In the middle stage of a planetary gearbox, this gear takes the drive from the first stage's carrier and turns three planets inside a fixed ring of 60 teeth, so that the next carrier runs at exactly one fifth of its speed. From the rear face of the first carrier, that carrier is 2.2 mm thick, a washer with a 7 mm hole follows up to 2.5 mm, the planets (22 teeth, module 0.3, 20° pressure angle) lie from 2.6 to 5.6 mm on a 5.7 mm radius, and the next carrier starts at 5.7 mm. Neither carrier has a bearing, the worst knock puts 0.3 N m on this gear, it runs in grease, and the yearly need is 3,000.

A 5:1 stage in a 60-tooth ring needs a sun of 60/(5 − 1) = 15 teeth. With 22-tooth planets its normal centre distance would be 0.3 × 37/2 = 5.55 mm, but the planets stand at 5.7 mm. The teeth are therefore shifted outward by 0.165 mm, which makes the gear 5.43 mm over its tips.

Each mesh carries 300/(3 × 2.31) = 43 N. At the root that bends a tooth at about 6 × 43 × 0.675/(2.45 × 0.586²) = 207 MPa. Case-hardened 16MnCr5 gives the small flanks a hard skin over a tough core.

The same teeth run the full 5.5 mm, so the hob passes straight through. The first 2.2 mm is pressed into a matching toothed hole in the carrier, where the flanks take the torque. Its tips are ground 0.15 mm lower, which leaves a shoulder to press against. With no bearing of its own, the gear floats with its carrier and centres itself between the planets.

The part in FreeCAD (millimetres):

```python
"""Second sun gear."""

import math
import FreeCAD as App
import Part
from FreeCAD import Vector

EDGE = 0.2  # broken edges
LEAD = 0.3  # lead-in of fits
MODULE, PRESSURE_ANGLE = 0.3, 20
THINNING = 0.01  # off each tooth, held to 0.003 and gauged over pins after hardening; flanks run true to 0.01
SUN_TEETH = 15
SUN_SHIFT = 0.55  # brings the second sun out to its planets
SUN_STEP = 0.15  # ground off a sun's tips where it is pressed into its carrier, up to a shoulder
PLANET_W = 3
CARRIER_T = 2.2
WASHER_T = 0.3
SUN_L = CARRIER_T + WASHER_T + PLANET_W


def polar(radius, angle):
    return Vector(radius * math.cos(math.radians(angle)), radius * math.sin(math.radians(angle)), 0)


def ring(points, turn):
    """A profile of (radius, z) points revolved about the z axis, with its seam at the angle turn."""
    profile = [Vector(r, 0, z) for r, z in points]
    face = Part.Face(Part.makePolygon(profile + profile[:1]))
    face.rotate(Vector(0, 0, 0), Vector(0, 0, 1), turn)
    return face.revolve(Vector(0, 0, 0), Vector(0, 0, 1), 360)


def tip_d(teeth, shift=0):
    return MODULE * (teeth + 2 + 2 * shift)


def flank(teeth, shift=0, thinning=THINNING, addendum=MODULE, dedendum=1.25 * MODULE, steps=2):
    """(radius, angle from the tooth's middle) along an involute, from root to tip."""
    pitch, out = MODULE * teeth / 2, MODULE * shift
    base = pitch * math.cos(math.radians(PRESSURE_ANGLE))
    root, tip = pitch + out - dedendum, pitch + out + addendum

    def involute(r):
        roll = math.acos(min(1, base / r))
        return math.tan(roll) - roll

    thickness = math.pi * MODULE / 2 + 2 * out * math.tan(math.radians(PRESSURE_ANGLE)) - thinning
    start = max(root, base)
    radii = [root] * (root < base) + [start + (tip - start) * i / steps for i in range(steps + 1)]
    return [(r, math.degrees(thickness / (2 * pitch) + involute(pitch) - involute(r))) for r in radii]


def toothed(teeth, side):
    """The section of a gear, with a tooth on the x axis."""
    edges = []
    (root, foot), (tip, land) = side[0], side[-1]
    for i in range(teeth):
        at = i * 360 / teeth
        for hand in (-1, 1):
            points = [polar(r, at + hand * a) for r, a in side]
            edges.append(Part.Arc(*points[-3:]).toShape())
            if len(points) > 3:
                edges.append(Part.LineSegment(*points[:2]).toShape())
        edges.append(Part.Arc(polar(tip, at - land), polar(tip, at), polar(tip, at + land)).toShape())
        edges.append(Part.Arc(polar(root, at + foot), polar(root, at + 180 / teeth),
                              polar(root, at + 360 / teeth - foot)).toShape())
    return Part.Face(Part.Wire(Part.sortEdges(edges)[0]))


teeth = SUN_TEETH
length = SUN_L
shift = SUN_SHIFT

tip = tip_d(teeth, shift) / 2
step = tip - SUN_STEP
gap = 180 / teeth  # middle of a tooth space

sun = toothed(teeth, flank(teeth, shift)).extrude(Vector(0, 0, length))

# step up to the shoulder, with its broken edge
sun = sun.cut(ring([
    (step - 2 * EDGE, -EDGE),
    (step, EDGE),
    (step, CARRIER_T),
    (tip + LEAD, CARRIER_T),
    (tip + LEAD, -EDGE),
], gap))

# lead-in at the planets' end
sun = sun.cut(ring([
    (tip - 2 * LEAD, length + LEAD),
    (tip + LEAD, length + LEAD),
    (tip + LEAD, length - 2 * LEAD),
], gap))

result = sun
Part.show(result)
```
